A leg exercise machine lies on a hospital bed. This part is the outer rim of its base, and people also lift the machine by it. Distances run from its hip end toward the foot, and sideways from the middle plane.

- Below it lie two steel plates with level tops: one from 0 to 64 mm, the other from 505 mm to the nose.
- 4 mm blind rivets come up through the plates at 16, 48, 522 and 637 mm, each 145 mm to both sides, and at 776 mm, 83 mm to both sides.
- Two plastic covers rest on its top, 28 mm above the plates. Their edge lies 146 mm from the middle plane and closes in a half circle about the point at 657 mm.
- Soft ribbed plugs for round tube, 28 x 2 mm, close its two ends at the hip.
- Between the plates it may have to carry a 200 N leg unaided.
- It is wiped with disinfectant and touches bedding, so no sharp edges.
- 2,000 a year.

The rim has to follow the covers round the nose and fill 28 mm of height. One bent tube does both without a joint: 28 x 2 mm in 6063-T6, with two 657 mm legs and a half circle of 145 mm radius. The centre line then passes over every rivet.

The open span between the plates is 441 mm. With 100 N in the middle of each leg, the moment is 100 x 441 / 4 = 11 N m. On a section modulus of 992 mm³ that is 11 MPa, so the 2 mm wall is ample and the frame stays light.

The ten rivet holes are 4.1 mm and go through the lower wall only. The blind rivets close inside the tube, and the visible top stays whole. The two cut ends are deburred, and the caps of the plugs cover them. Drilling comes after bending, so that the holes keep their places, and powder coating comes last, with the ten holes masked: a coat of 0.08 mm would narrow them to 3.94 mm, too tight for the 4 mm rivets. The finished frame measures 816 x 318 mm.

CAD program (FreeCAD, mm):

```python
"""Base frame. x = 0 is its hip end; z = 0 is the tube's axis, 14 above the plates."""

import math
import FreeCAD as App
import Part
from FreeCAD import Vector


def sin(degrees):
    return math.sin(math.radians(degrees))


def cos(degrees):
    return math.cos(math.radians(degrees))


def both(*points):
    """Each (x, y) on the right and on the left."""
    return [(x, side * y) for x, y in points for side in SIDES]


SIDES = (-1, 1)
X = Vector(1, 0, 0)
Z = Vector(0, 0, 1)
FRAME_D, FRAME_WALL, FRAME_Y = 28, 2, 145
BASE_X, NOSE_X = 143, 800  # hip end of the base, centre of its nose, both from the machine's hip pivot; only their difference counts here
RIVET_HOLE = 4.1
HIP_FRAME_RIVETS = both((16, FRAME_Y), (48, FRAME_Y))  # from the hip end
NOSE_FRAME_RIVETS = both((-135, FRAME_Y), (-20, FRAME_Y), (FRAME_Y * cos(35), FRAME_Y * sin(35)))  # from the nose's centre


def bent_rod(diameter):
    """Two straight legs, joined by a half turn around the nose's centre."""
    straight = NOSE_X - BASE_X
    right, left = [Part.makeCylinder(diameter / 2, straight, Vector(0, side * FRAME_Y, 0), X) for side in SIDES]
    section = Part.Face(Part.Wire(Part.makeCircle(diameter / 2, Vector(straight, -FRAME_Y, 0), X)))
    nose = section.revolve(Vector(straight, 0, 0), Z, 180)
    return right.multiFuse([nose, left]).removeSplitter()


FRAME_HOLES = HIP_FRAME_RIVETS + [(x + NOSE_X - BASE_X, y) for x, y in NOSE_FRAME_RIVETS]

frame = bent_rod(FRAME_D).cut(bent_rod(FRAME_D - 2 * FRAME_WALL))
holes = [Part.makeCylinder(RIVET_HOLE / 2, FRAME_D, Vector(x, y, -FRAME_D)) for x, y in FRAME_HOLES]
frame = frame.cut(holes)

result = frame
Part.show(result)
```
